A track is tightened by pushing its front wheel's axle forward between two frame plates. This part joins the axle to the threaded stud that sets it. Datum: the axle's centre.
- The axle is Ø15 and runs straight through.
- The plates' inner faces are 64 mm apart. The part slides between them, and is then clamped when the axle's nuts draw the plates in.
- An M12 stud comes from the rear, square to the axle and on its centre. Its end stops 13 mm behind the centre.
- The track pulls with up to 2.5 kN along the stud, when the robot reverses at full torque.
- Track lugs circle 43 mm from the centre, so stay within 40 mm.
- Forty a year, exposed to mud.

The clamping needs a solid body nearly as wide as the gap, so I cut it from bright steel bar of 50 × 32 mm section. Only the two sawn ends are faced, to 63.8 mm: 0.2 mm of play lets the block slide, and the plates spring in by that much when the nuts are tightened.

The axle's bore is 15.1 mm. It lies 19 mm from the front face and 31 mm from the rear, because the stud needs the length there: 18 mm of M12 thread, one and a half diameters, with 5.5 mm left between stud and axle. The pull of 2.5 kN puts about 30 MPa on the stud's 84 mm².

The farthest corner is 35 mm from the axle, inside the lugs' circle. Zinc plating protects the block without spoiling the sliding fit.

The part in FreeCAD (millimetres):

```python
"""Idler block."""

import FreeCAD as App
import Part
from FreeCAD import Vector

FRAME_U = 32
BLOCK = (-19, 31, 32)
FORK_PLAY = 0.1  # at each end of the block, between it and the frame plate
BLOCK_W = 2 * (FRAME_U - FORK_PLAY)
BLOCK_BORE = 15.1


front, rear, high = BLOCK
block = Part.makeBox(rear - front, high, BLOCK_W, Vector(front, -high / 2, -BLOCK_W / 2))
block = block.cut(Part.makeCylinder(BLOCK_BORE / 2, 2 * FRAME_U, Vector(0, 0, -FRAME_U)))
block = block.cut(Part.makeCylinder(12 / 2, rear, Vector(rear, 0, 0), Vector(-1, 0, 0)))

result = block
Part.show(result)
```
